Inside an ammeter's field coil, a fixed iron strip repels the part you are to design, which turns the pointer's shaft.

Origin: the shaft's axis at the mouth of the bore, depth inwards. The shaft is smooth aluminium, 1.3 mm across. The bore's radius is 6.6 at the mouth and 6.4 at the bottom, and a raised lip starts at depth 25.1.

The fixed strip hangs on one side of the axis: its near face is 0.95 off a plane through the axis, adjustable by 0.7 either way, and it spans 1.7 to 5.7 outwards and down to depth 24.3. Its foot crosses the bore's mouth with its underside at 0.3. Yours swings 90° away from it, and 6° beyond each end.

The pointer is heavier on its side by about 440 mg·mm; your part should balance that, to within 60. Keep it light, and make sure it cannot slip on the shaft. Quantity: 20,000 a year.

It has to be magnetic, thin and easy to curl, which points to DC01 steel strip, 0.15 thick, stamped, formed and nickel plated against rust. The cost is some magnetic lag compared with an annealed nickel alloy.

One flat leaf does the work. It is 21.5 long, between depths 2.2 and 23.7, so it faces most of the fixed strip, stays 1.9 below that strip's foot and clears the lip. It reaches out 5.8, which leaves about 0.5 to the bore.

The same leaf is the counterweight: 5.8 × 0.15 × 21.5 mm³ of steel is 147 mg, and with its centre 3.0 from the axis that gives about 440 mg·mm.

To hold it without another part, one edge curls 280° round the shaft and ends in a short straight lip. The curl's inner radius is 0.64 against the shaft's 0.65, so it grips along the whole length once crimped.

CAD program (OpenSCAD, mm):

```openscad
// Moving vane. The shaft's axis is z, pointing out of the bore, whose mouth is at z = -0.5.

$fn = 96;

VANE_T = 0.15;
VANE_W = 5.8;
VANE_L = 21.5;
VANE_Z = -24.2;
VANE_CURL = 280;
VANE_LEG = 0.3;
CURL_R = 0.64;

outer_r = CURL_R + VANE_T;

// Point on the curl after a clockwise turn from -x, then a distance along the tangent.
function curl_point(radius, turn, leg = 0) =
    let (a = 180 - turn)
    [
        radius * cos(a) + leg * sin(a),
        radius * sin(a) - leg * cos(a)
    ];

module vane() {
    steps = ceil($fn * VANE_CURL / 360);

    translate([0, 0, VANE_Z])
        linear_extrude(height = VANE_L)
            polygon(concat(
                [[-outer_r, -VANE_W]],
                [for (i = [0 : steps]) curl_point(outer_r, VANE_CURL * i / steps)],
                [
                    curl_point(outer_r, VANE_CURL, VANE_LEG),
                    curl_point(CURL_R, VANE_CURL, VANE_LEG)
                ],
                [for (i = [steps : -1 : 0]) curl_point(CURL_R, VANE_CURL * i / steps)],
                [[-CURL_R, -VANE_W]]
            ));
}

vane();
```
